This case holds the three nested springs that help a robot's shoulder carry its arm, and swings with them as the arm moves. All positions are from its swing axis. Two 50 mm trunnions carry it in bushes 60 mm outside and 30 mm long, between supports 352 mm apart. The springs measure 268, 212 and 166 mm outside, with wire of 24, 19 and 15 mm; they press forward with up to 27 kN on seats 546, 546 and 536 mm ahead. A guide tube for the pull rod sits in front, 48 mm across from 504 to 570 mm, and the rod's eye comes back to 575 mm. A cover closes the rear at 134 mm behind, with twelve M8 screws on a 290 mm circle. Whenever the rod is off the arm, the springs press its piston back on this cover with 14 kN. It works in warehouse dust, is lifted by an M12 eye, and 300 are made a year.

One sand casting in ductile iron joins barrel, front wall and trunnion bosses, so no weld lies in the springs' load path. A single core forms the whole inside.

The barrel is 300 mm outside with an 11 mm wall. Its 278 mm bore leaves 5 mm round the largest spring. The pull of 27 kN on 9,990 mm² is only 2.7 MPa, so casting sets the wall, not strength. The front wall is about 17 mm thick behind the largest spring, because there the force bends it.

Steps on that wall stand 2 mm inside the middle and inner springs and centre them; a recess centres the outer one. The bosses end 172 mm from the middle, 4 mm clear of each support. Each bush presses on its 60 x 30 mm seat with 13.5 kN, which is 7.5 MPa.

The rear rim thickens to 16 mm for the M8 threads. A pad on top takes the lifting eye. Its top is 171 mm up, which gives room for 21 mm of thread and leaves 7.5 mm of wall under the hole. A standard eye's shank is 20.5 mm long, so 16 mm of thread would stop it 4.5 mm before its collar seats. The pad sits 230 mm ahead, because the centre of mass lies about 265 mm ahead bare and 200 mm with the springs and rod in; either way the case hangs about 10 degrees off level at most. Just behind the front wall, 497 mm ahead, the eye would be pulled sideways, with the case some 50 degrees nose up.

The part in CadQuery (millimetres):

```python
"""Balancer case."""

import cadquery as cq

STOCK = 4  # on faces of castings that are machined
LEAD = 1  # lead-in chamfer
PITCH = {3: 0.5, 4: 0.7, 5: 0.8, 6: 1, 8: 1.25, 10: 1.5, 12: 1.75, 16: 2, 20: 2.5, 24: 3}

TRUNNION = 50
CASE_R, CASE_WALL, CASE_X, CASE_BAND = 150, 11, (-134, 570), (465, 153)
CASE_BOSS, CASE_RIM = 172, (137, 153)
CASE_PAD, CASE_EYE, CASE_TOP = (56, 50), (230, 0), 171  # on the barrel, near the centre of mass, with M12 for a lifting eye
SPRING_SEAT = 546
PISTON_STEP = 10
SPRINGS = {"outer": (24, 268, 10.5, 980), "middle": (19, 212, 13.5, 980), "inner": (15, 166, 16.5, 930)}
SPRING_SEATS = {"outer": SPRING_SEAT, "middle": SPRING_SEAT, "inner": SPRING_SEAT - PISTON_STEP}
GUIDE_SEAT = 48
GUIDE_X = (240, 504)
TRUNNION_BUSH = (TRUNNION, 60, 30)


def turned(profile):
    """Revolves a half section of (x, radius) or (x, radius, corner radius) about X."""
    face = cq.Face.makeFromWires(cq.Wire.makePolygon([cq.Vector(*c[:2]) for c in profile], close=True))
    for c in profile:
        if len(c) > 2:
            corner = cq.Vector(*c[:2])
            face = face.fillet2D(c[2], [min(face.Vertices(), key=lambda v: (v.Center() - corner).Length)])
    return cq.Workplane("XY").add(face.outerWire()).toPending().revolve(360, (0, 0, 0), (1, 0, 0))


def tap_drill(d):
    return round(d - PITCH[d] + 0.01, 1)


(a, b), (band, r), bore = CASE_X, CASE_BAND, CASE_R - CASE_WALL
step = SPRING_SEATS["inner"]
middle, inner = (outside / 2 - wire - 2 for wire, outside, *_ in (SPRINGS["middle"], SPRINGS["inner"]))
outer = SPRINGS["outer"][1] / 2 + 3

# barrel, trunnion bosses and the pad of the lifting eye
case = turned([
    (a, 0), (a, CASE_RIM[1]), (a + 26, CASE_RIM[1], 4), (a + 38, CASE_R, 10), (band - 5, CASE_R, 3),
    (band, r, 3), (b - 8, r, 30), (b - 3, 48, 3), (b, 45), (b, 0),
])
case = case.union(cq.Workplane("XZ").circle(104 / 2).extrude(CASE_BOSS, both=True))
pad = (
    cq.Workplane("XY", origin=(*CASE_EYE, CASE_R - 3))
    .placeSketch(cq.Sketch().rect(*CASE_PAD).vertices().fillet(16))
    .extrude(CASE_TOP - CASE_R + 3, taper=20)
)
case = case.union(pad)

# inside, with the rod guide seat
case = case.cut(turned([
    (a - 10, 0), (a - 10, CASE_RIM[0]), (a + 26, CASE_RIM[0]), (a + 38, bore), (step - 20, bore),
    (step, outer), (SPRING_SEAT, outer, 3),
    (SPRING_SEAT, middle, 2), (step, middle - 0.5, 1), (step, inner, 2), (step - 8, inner - 1, 3),
    (step - 8, 44, 6), (GUIDE_X[1], 38, 4),
    (GUIDE_X[1], GUIDE_SEAT / 2), (b + 10, GUIDE_SEAT / 2), (b + 10, 0),
]))  # it centres the springs

# trunnion bush seats
case = case.cut(cq.Workplane("XZ").circle(TRUNNION_BUSH[1] / 2 - STOCK).extrude(190, both=True))
seat_r = TRUNNION_BUSH[1] / 2
seat = (
    cq.Workplane("XY")
    .polyline([
        (0, CASE_BOSS - TRUNNION_BUSH[2]), (seat_r, CASE_BOSS - TRUNNION_BUSH[2]), (seat_r, CASE_BOSS - LEAD),
        (seat_r + LEAD, CASE_BOSS), (seat_r + LEAD, CASE_BOSS + STOCK), (0, CASE_BOSS + STOCK),
    ])
    .close()
    .revolve(360, (0, 0, 0), (0, 1, 0))
)
case = case.cut(seat).cut(seat.mirror("XZ"))

# cover screws
screws = cq.Workplane("YZ", origin=(a, 0, 0)).polarArray(sum(CASE_RIM) / 2, 15, 360, 12)
for d, depth in ((8, 18), (tap_drill(8), 18 + 2 * PITCH[8])):
    case = case.cut(screws.circle(d / 2).extrude(depth))

# lifting eye
eye = cq.Workplane("XY", origin=(*CASE_EYE, CASE_TOP))
for d, depth in ((12, 21), (tap_drill(12), 21 + 2 * PITCH[12])):  # the eye's shank is 20.5 long
    case = case.cut(eye.circle(d / 2).extrude(-depth))

result = case
```
